The rod joins a gripper's piston to two rocking levers that drive the jaws. Datum: its shoulder on the piston, z forward.

- Piston end: M6 × 1 thread, 12.5 mm deep, below a pilot 10 mm across and 2 mm deep.
- Cover: 10 mm plastic bore with an O-ring, 9.5 × 2 mm. With the piston back it lies between z 31.5 and 37.5. It is fitted from the piston end.
- Lever heads: 5.85 mm across and 8 mm thick, entering from both sides at z 43.5. They slide 3.6 mm sideways during the stroke and must have little play along z.
- Ahead: two guide rails 14 mm apart; with the piston forward, a cover at z 49.7.
- Forces at 8 bar: 770 N pushing, 710 N pulling.
- The rod must be held by a spanner while it is screwed in.
- Air may be dry. 3,000 a year.

A seal and a plastic bore run on the shank, possibly without oil, and lever heads slide in the eye. I choose 420 stainless steel: turned, induction hardened above the thread, with the shank ground to 9.94 mm. The thread stays soft and tough.

Both levers share one eye, 9 mm wide and 6 mm high, which keeps them in step and leaves 0.15 mm of play. It is drilled and broached through the head.

The head is 14.5 mm across and starts at z 38.5, 1 mm ahead of the cover with the piston back. It ends at z 49, just short of the cap when forward. Two flats 12 mm apart let it pass between the rails and give the spanner its hold.

The M6 end has a 4.6 mm relief, so the shoulder seats fully. This is the smallest section: 710 N over 16.6 mm² is 43 MPa.

The part in OpenSCAD (millimetres):

```openscad
// Piston rod.

$fn = 96;

EDGE = 0.5;  // edge breaks
LEAD = 0.3;
STROKE = 27;
STOP_Z = 21;
FLANGE_Z = 63;
PLAY = 0.06;
PIVOT_Z = 88.5;
EYE_H = 6;
BUFFER_T = 2.5;
PISTON_Z = STOP_Z + BUFFER_T;
BUFFER_Z = FLANGE_Z - STROKE - PISTON_Z - BUFFER_T;  // where the pilot in the piston begins
PILOT_DEPTH = 2;
STUD_D = 6;
SHOULDER_Z = BUFFER_Z - PILOT_DEPTH;
ROD_BORE = 10;
ROD_D = ROD_BORE - PLAY;
ROD_Z = PISTON_Z + SHOULDER_Z;
// M6 end
STUD_L = 11;
RELIEF_D = 4.6;
RELIEF_L = 2;
// drive head
YOKE_D = 14.5;
YOKE_FLOOR = 2;
YOKE_ROOF = 2.5;
ROD_FILLET = 0.5;
// its flats take a spanner and pass between the rails; its eye takes both levers
YOKE_AF = 12;
EYE_W = 9;
EYE_Z = PIVOT_Z - STROKE / 2 - ROD_Z;
YOKE_Z = EYE_Z - EYE_H / 2 - YOKE_FLOOR;
ROD_L = EYE_Z + EYE_H / 2 + YOKE_ROOF;
SIDES = [1, -1];

shank = ROD_D / 2;
yoke = YOKE_D / 2;

module half() {
    polygon(concat(
        [
            [0, -STUD_L],
            [STUD_D / 2 - 0.8, -STUD_L],
            [STUD_D / 2, 0.8 - STUD_L],
            [STUD_D / 2, -RELIEF_L],
            [RELIEF_D / 2, -RELIEF_L],
            [RELIEF_D / 2, 0],
            [shank - LEAD, 0],
            [shank, 3 * LEAD]
        ],
        // fillet under the head
        [for (a = [180:-5:90])
            [shank + ROD_FILLET * (1 + cos(a)), YOKE_Z - ROD_FILLET * (1 - sin(a))]],
        [
            [yoke - LEAD, YOKE_Z],
            [yoke, YOKE_Z + LEAD],
            [yoke, ROD_L - EDGE],
            [yoke - EDGE, ROD_L],
            [0, ROD_L]
        ]
    ));
}

module rod() {
    difference() {
        rotate_extrude() half();

        // Flats and eye of the head
        for (s = SIDES)
            translate([0, s * (YOKE_AF + YOKE_D) / 2, EYE_Z])
                cube([2 * YOKE_D, YOKE_D, YOKE_D], center = true);
        translate([0, 0, EYE_Z])
            rotate([90, 0, 90])
                linear_extrude(height = 2 * YOKE_D, center = true)
                    offset(r = ROD_FILLET)
                        offset(delta = -ROD_FILLET)
                            square([EYE_W, EYE_H], center = true);
    }
}

rod();
```
